Keep splashing water out where the cable enters a plug. Sheaths range from 11.5 to 21 mm, and one seal must serve them all; the electrician has a knife.

The seal sits in a round recess of the housing, 37 mm in diameter and 3.7 mm deep, against a shoulder with a 32 mm hole. That shoulder is the datum. From the cable's side, the 34 mm nose of a cable grip enters the recess and stops 1.4 mm short of the shoulder. It can press on the seal from inside. Behind the shoulder, the seal may use a space 31 mm in diameter and at least 25 mm long inside the grip.

Service is outdoors, from -25 to +40 °C. We build 200,000 plugs a year with one seal each.

A single hole small enough for the thinnest sheath would have to stretch from 10 to 21 mm, or 110 %. So the seal is a stepped cone with holes of 16, 13 and 10 mm. Uncut it serves 11.5 to 14 mm; cut back one step, up to 17.5 mm; cut back two, up to 21 mm. The stretch then stays between 8 and 40 %. Each step is 2.5 mm long, which shows where to cut, and the wall is 1.2 mm. The cone points toward the cable entry, so it sheds water.

The outer edge needs its own seal. The grip's nose leaves a gap of (37 - 34) / 2 = 1.5 mm in the recess. A rim 1.9 mm thick is squeezed there by 21 %. It is 3.3 mm deep, so it has room to spread along the recess.

EPDM stands weather and cold. The shape parts at its two end faces, which suits compression moulding.

The part in CadQuery (millimetres):

```python
"""Cable seal."""

import cadquery as cq

SEAL_D = 37
SEAL_T = 1.2
SEAL_RIM = 1.9
SEAL_RIM_L = 3.3
SEAL_ROOT, SEAL_HOLES, SEAL_STEP = 26, (16, 13, 10), 2.5
SEAL_INSIDE = [(SEAL_ROOT / 2, 0), *[(hole / 2, -SEAL_STEP * (n + end)) for n, hole in enumerate(SEAL_HOLES) for end in (1, 2)]]

outer = SEAL_D / 2
*steps, (lip, end) = SEAL_INSIDE
seal = (
    cq.Workplane("XZ")
    .polyline([
        (outer, 0), *SEAL_INSIDE, (lip + SEAL_T, end), *[(r + SEAL_T, z - SEAL_T) for r, z in reversed(steps)],
        (outer - SEAL_RIM, -SEAL_T), (outer - SEAL_RIM, -SEAL_RIM_L), (outer, -SEAL_RIM_L),
    ])
    .close()
    .revolve(360, (0, 0), (0, 1))
)

result = seal
```
